A magnetic encoder ring on a motor shaft must run 0.4 mm from its chip, within 0.05. The lengths of the parts below it scatter by up to 0.5 mm either way, so I want a spacer that the fitter can choose after measuring.

It sits on the shaft's 44 mm thread, between the brake's hub (bore 44.5, outside 49, edges broken by 0.3) and the encoder ring, which is also the nut that clamps it. The ring's face is 64 across. With all lengths at nominal, the space is 0.8 mm. The shaft turns at up to 2,150 rpm in a dry, closed housing. There are two places in each robot arm, 1,200 a year.

The spacer is a flat ring from a set of thicknesses. The nominal one is 0.8; the set covers 0.3 to 1.3 with one sheet or two. Steps of 0.1 mm are too coarse: they alone can put the air gap off by the whole 0.05, and the sheet's own tolerance of about 0.04 either way makes that 0.09. So the set goes in steps of 0.05, which leave at most 0.025. The fitter measures the picked sheets with a micrometer, and tries other sheets or pairs until they are within 0.04 of the thickness he needs; that keeps 0.01 for his depth gauge. The next size alone may not do, because two neighbours can lie 0.13 apart. Grinding each spacer to measure would take longer than picking one.

I cut it from 304 sheet on the laser and tumble it, because a burr would tilt the encoder ring. One cutting path serves every thickness. Stainless sheet needs no coating, which would add to the thickness.

The bore is 44.2, so it slips over the thread with 0.2 of play. The outside is 48.5, just within the hub's 49. Between the hub's broken edges, that leaves a band of 1.65 mm pressed on it.

The model, in FreeCAD:

```python
"""Shoulder motor shim."""

import FreeCAD as App
import Part
from FreeCAD import Vector

SHIM = 0.8  # nominal thickness; picked by micrometer from 0.3 to 1.3 in steps of 0.05, one sheet or two, to set the air gap between encoder ring and chip

bearing = (45, 58, 7)
shaft_thread = bearing[0] - 1  # diameter of the thread that takes the motor encoder ring


def shim(bore, outside):
    ring = Part.makeCylinder(outside / 2, SHIM)
    return ring.cut(Part.makeCylinder(bore / 2, SHIM + 2, Vector(0, 0, -1)))


result = shim(shaft_thread + 0.2, bearing[0] + 3.5)
Part.show(result)
```
